In a clean bench, filtered air blows from a rear wall over the work. This part parts the work space from the unfiltered air: it is the ceiling, the filter wall and the floor of the plenum behind. Datum: foot of the filter wall's front face.

- Flat steel side skins, 800 mm apart.
- Ceiling 526 mm up, reaching the front panel 448.8 mm ahead. The plenum floor reaches the rear frame 127.8 mm behind.
- The filter, 762 x 457 mm, is centred 265 mm up behind the wall. Its foam rim, 11 mm wide, presses on the wall with 920 N.
- Above the ceiling is plenum pressure, up to 340 Pa, but suction from 300 mm ahead of the wall onward.
- Two lamps hang 345 and 395 mm ahead on six M4 screws; three leads and a probe pass up beside them.
- Two thin leads, through one hole, and an earth stud pass the plenum floor.
- No unfiltered air may leak into the work space, which is wiped with ethanol.
- 1,000 a year.

Leaks decide this part. I bend ceiling, wall and floor from one sheet, so no seam runs across the bench between the plenum and the work space. That leaves the sides. There, 20 mm flanges on the ceiling and wall lap the side skins and are spot-welded over sealant. The floor runs out flat to the skins. Each bend leaves a notch 2.4 mm wide beside either skin. All six are welded shut, as those at the wall's top and foot would blow plenum air into the work space.

The outlet is 740 x 430 mm. The foam's inner edge is 740 x 435 mm, so the foam bears on sheet all round.

Every ceiling hole lies at least 333 mm ahead of the wall, where there is suction above. A poor grommet there draws clean air out instead of letting dust in. The floor's 8 mm lead hole and 4 mm stud hole could leak only to the room below.

A 20 mm lip turns up at the front for welding to the front panel. The sheet is 1.2 mm DC01, laser cut, bent and, after welding, powder-coated. How well the paint stands ethanol is to be tested.

CAD program (FreeCAD, mm):

```python
"""Chamber. Ceiling, filter wall and plenum floor in one; once the notches at the bends are welded shut, the outlet is the only opening from plenum to work space."""

import FreeCAD as App
import Part
from FreeCAD import Vector

TUBE = 30
T = 1.2
T_HEAVY = 2
M = T / 2
LIP = 20
CLINCH = {3: 4.2, 4: 5.4, 5: 6.4}
GROMMET_HOLE = 8
STUD_M4 = 4
WIDTH, DEPTH, STAND_H = 860, 680, 555
INNER = WIDTH - 2 * TUBE
Z_STAND = 110
SETBACK = 95
Z_BASE = Z_STAND + STAND_H
Z_SILL = Z_BASE + TUBE
Y_WALL = 545
CHAMBER_H = 526
COVER_POST = 6
COVER_SEAL = COVER_POST - T  # the gap between the bench's rear cover and the rear frame
Y_BACK_FRAME = DEPTH - T - COVER_SEAL
OUTLET = (740, 430)
Z_FILTER = 960
FLOOR_GROMMET = (380, 635)
FLOOR_EARTH = (320, 610)
Y_LED = 150
LED_SCREWS = 590
UV_L = 590
Y_UV = 200
X_HOLDER, HOLDER_SCREWS = UV_L / 2 + 0.5, [(21, -9), (21, 9)]
LAMP_SCREWS = [(s * LED_SCREWS / 2, Y_LED) for s in (-1, 1)] + [(s * (X_HOLDER + x), Y_UV + y) for s in (-1, 1) for x, y in HOLDER_SCREWS]
LAMP_GROMMETS, PROBE_AT = [(345, Y_LED), (345, Y_UV), (-345, Y_UV)], (375, 175)


def folded(section, length, t=T):
    """Bent sheet along x; the section is the (y, z) of its middle line."""
    r = 1.5 * t
    points = [Vector(-length / 2, y, z) for y, z in section]
    ways = [(b - a).normalize() for a, b in zip(points, points[1:])]
    edges, starts, ends = [], [], []
    for side in (-t / 2, t / 2):
        offsets = [Vector(1, 0, 0).cross(way) * side for way in ways]
        start = points[0] + offsets[0]
        starts.append(start)
        for i in range(1, len(ways)):
            corner = points[i]
            centre = corner - ways[i - 1] * r + ways[i] * r
            a = corner - ways[i - 1] * r + offsets[i - 1]
            b = corner + ways[i] * r + offsets[i]
            middle = centre + (corner - centre).normalize() * (a - centre).Length
            edges += [Part.LineSegment(start, a).toShape(), Part.Arc(a, middle, b).toShape()]
            start = b
        end = points[-1] + offsets[-1]
        edges.append(Part.LineSegment(start, end).toShape())
        ends.append(end)
    edges += [Part.LineSegment(*starts).toShape(), Part.LineSegment(*ends).toShape()]
    profile = Part.Face(Part.Wire(Part.sortEdges(edges)[0]))
    return profile.extrude(Vector(length, 0, 0))


def flanged(section, length, flanges, t=T):
    """The same with square bends; flanges: {leg: height} turned up at both ends of that leg, or at 0 run on flat."""
    pieces = []
    for k, height in flanges.items():
        a, b = Vector(0, *section[k]), Vector(0, *section[k + 1])
        way = (b - a).normalize()
        a, b = a + way * (1.5 * t * (k > 0)), b - way * (1.5 * t * (k < len(section) - 2))
        leg = (b - a).Length
        if height:
            piece = folded([(s * (length - t) / 2, z) for s, z in ((-1, height), (-1, 0), (1, 0), (1, height))], leg, t)
        else:
            piece = Part.makeBox(leg, length, t, Vector(-leg / 2, -length / 2, -t / 2))
        turn = App.Rotation(way, Vector(-1, 0, 0), Vector(1, 0, 0).cross(way))
        pieces.append(piece.transformed(App.Placement((a + b) * 0.5, turn).toMatrix()))
    return folded(section, length - 4 * t, t).multiFuse(pieces).removeSplitter()


def pierce(shape, d, places, origin, depth=T_HEAVY):
    """Round holes through the sheet that lies level at this origin."""
    return shape.cut([Part.makeCylinder(d / 2, 2 * depth, origin + Vector(x, y, -depth)) for x, y in places])


CHAMBER_SECTION = [(SETBACK + T + M - Y_WALL, CHAMBER_H + LIP), (SETBACK + T + M - Y_WALL, CHAMBER_H + M), (M, CHAMBER_H + M), (M, M), (Y_BACK_FRAME - T - Y_WALL, M)]
CHAMBER_FLANGES = {1: -LIP, 2: LIP, 3: 0}  # ceiling and filter wall lap the side skins

ceiling, floor = Vector(0, -Y_WALL, CHAMBER_H), Vector(0, -Y_WALL, 0)
piece = flanged(CHAMBER_SECTION, INNER, CHAMBER_FLANGES)

outlet = Part.makeBox(OUTLET[0], 3 * T, OUTLET[1], Vector(-OUTLET[0] / 2, -T, Z_FILTER - Z_SILL - OUTLET[1] / 2))
outlet = outlet.makeFillet(3, [e for e in outlet.Edges if abs(e.Length - 3 * T) < 1e-6])
piece = piece.cut(outlet)

piece = pierce(piece, CLINCH[4], LAMP_SCREWS, ceiling)
piece = pierce(piece, GROMMET_HOLE, LAMP_GROMMETS + [PROBE_AT], ceiling)
piece = pierce(piece, GROMMET_HOLE, [FLOOR_GROMMET], floor)
piece = pierce(piece, STUD_M4, [FLOOR_EARTH], floor)

result = piece
Part.show(result)
```
